- Foot of a floor stand on which a welding robot parks a torch or trims its wire. Three stands per cell, 120 soles a year.
- An 80 mm square tube is welded upright on its middle. The tube's top end is closed by a welded plate.
- The stand is powder coated and baked after welding.
- Load: up to 12 kg, hanging as far as 400 mm off the tube's axis.
- It is held to a concrete floor by M12 anchors, set with a drill beside the standing tube.
- On one side a cable duct begins 135 mm from the tube's axis.

The load is 12 × 9.81 × 0.4 = 47 N m, which is little, so a plain laser-cut plate of S235 is enough.

It is 260 mm square. That leaves 5 mm to the cable duct and puts four 13.5 mm anchor holes on a 210 mm square. Each hole is then 65 mm out from the tube's faces, with room for a drill and a socket.

At 10 mm thick it hardly bends. The anchors on one side pull 47 / 0.21 = 224 N. Over the 65 mm to the tube that gives 14,600 / (260 × 10² / 6) = 3.4 MPa.

A 20 mm hole in the middle opens into the tube. Without it the tube would be sealed at both ends, and hot air could not escape during welding and baking. The corners are rounded to 20 mm.

The part in CadQuery (millimetres):

```python
"""Stand sole."""

import cadquery as cq

CLEAR = {2: 2.4, 2.5: 2.9, 3: 3.4, 4: 4.5, 5: 5.5, 6: 6.6, 8: 9, 10: 11, 12: 13.5, 16: 18}  # clearance holes

TOOL_POST = dict(plate=10, sole=260)
sole = TOOL_POST["sole"]
thick = TOOL_POST["plate"]

result = (
    cq.Workplane("XY")
    .box(sole, sole, thick, centered=(True, True, False))
    .edges("|Z")
    .fillet(20)
    .faces(">Z")
    .workplane(origin=(0, 0, thick))
    .hole(20)
    .faces(">Z")
    .workplane(origin=(0, 0, thick))
    .rarray(sole - 50, sole - 50, 2, 2)
    .hole(CLEAR[12])
)
```
